One hand tool, supplied with each centrifuge, does two jobs.

**Rotor nut**
- Hexagon, 13 mm across flats and 6.4 mm high, tightened to 4 N m.
- From 66 mm radius outward, holders stand up to 4.6 mm above the nut's base. The hand must stay above them.

**Opening the lid without power**
- The machine stands 22 mm above the bench. A slot in its 2.66 mm floor, 26 mm long from left to right and 3.5 mm wide, lies 47 mm in from the front.
- A lever's tail hangs 1.5 mm above the floor, from 11.7 to 20.3 mm along the slot, counted from its left end. It must be pushed about 7 mm to the right, with about 10 N.

The tool lies by the machine and gets wiped with ethanol. 3,000 a year.

Both jobs need a flat handle with a different end, so one strip of 2.66 mm stainless 304, laser-cut and bent, serves for both. It needs no coating that ethanol or the nut could wear off. As drawn, though, its cut edges are sharp, and 4 N m takes a push of 4,000 / 80 = 50 N on them, 80 mm from the nut. Before it is made, the drawing must call for all outer edges to be broken by 0.3 mm, by brushing or tumbling.

One end is a ring 23 mm across with a 13.2 mm hexagon, which leaves 3.9 mm of metal at the corners. The handle is 12 mm wide, and 4 N m bends it to 4,000 / 63.8 = 63 MPa. It is cranked by 20 degrees beside the ring, so it climbs over the holders as it leaves the nut.

The other end narrows to a finger 5 mm wide, bent up square. Its thickness passes the 3.5 mm slot, and its width fits the 11.7 mm beside the tail. It is 15 mm high overall, so it slides under the machine. Lifted against the floor, it overlaps the tail by about 7 mm. More than half of the tool stays outside to hold.

The part in build123d (millimetres):

```python
"""Rotor key. A cranked ring spanner for the rotor nut. Its finger reaches up through the base and frees the lock."""

from build123d import *

THICK = 2.66
KEY_L, KEY_W, KEY_CRANK, KEY_FINGER = 95, 12, 20, (5, 15)
CUT = Mode.SUBTRACT


def outline(corners):
    """A face from corners (x, y) or (x, y, radius)."""
    with BuildSketch() as sketch:
        Polygon(*[c[:2] for c in corners], align=None)
        for x, y, radius in (c for c in corners if len(c) > 2 and c[2]):
            fillet(sketch.vertices().sort_by_distance((x, y, 0))[0], radius)
    return sketch.sketch


def ear(width, height, t, r, corner, holes=()):
    """A bend and its leg: the outer face lies on y = 0 and rises from z = 0; the flat joins at y = t + r."""
    with BuildPart() as leg:
        with BuildSketch(Plane.YZ):
            with Locations((t + r, t + r)):
                Circle(t + r)
                Circle(r, mode=CUT)
            Rectangle(t + r, t + r, align=Align.MIN, mode=Mode.INTERSECT)
            with Locations((0, t + r)):
                Rectangle(t, height - t - r, align=Align.MIN)
        extrude(amount=width / 2, both=True)
        fillet(leg.edges().filter_by(Axis.Y).group_by(Axis.Z)[-1], corner)
        for x, z, d in holes:
            with Locations(Location((x, 0, z), (90, 0, 0))):
                Cylinder(d / 2, 2 * t, mode=CUT)
    return leg.part


(width, height), fold = KEY_FINGER, 2 * THICK
crank = Location((0, KEY_L, fold), (KEY_CRANK, 0, 0)) * Pos(0, 0, -fold)
with BuildPart() as key:
    with BuildSketch():
        side = [(width / 2, fold), (width / 2, 15, 10), (KEY_W / 2, 30, 10), (KEY_W / 2, KEY_L)]
        add(outline(side + [(-x, *rest) for x, *rest in side[::-1]]))
    extrude(amount=THICK)
    revolve(key.faces().sort_by(Axis.Y)[-1], Axis((0, KEY_L, fold), (1, 0, 0)), KEY_CRANK)
    with BuildSketch(crank):
        Rectangle(KEY_W, 20, align=(Align.CENTER, Align.MIN))
        with Locations((0, 20)):
            Circle(11.5)
            RegularPolygon(13.2 / 2, 6, major_radius=False, mode=CUT)  # ISO 691, 13 across flats
    extrude(amount=THICK)
    add(ear(width, height, THICK, THICK, 1.5))

result = key.part
```
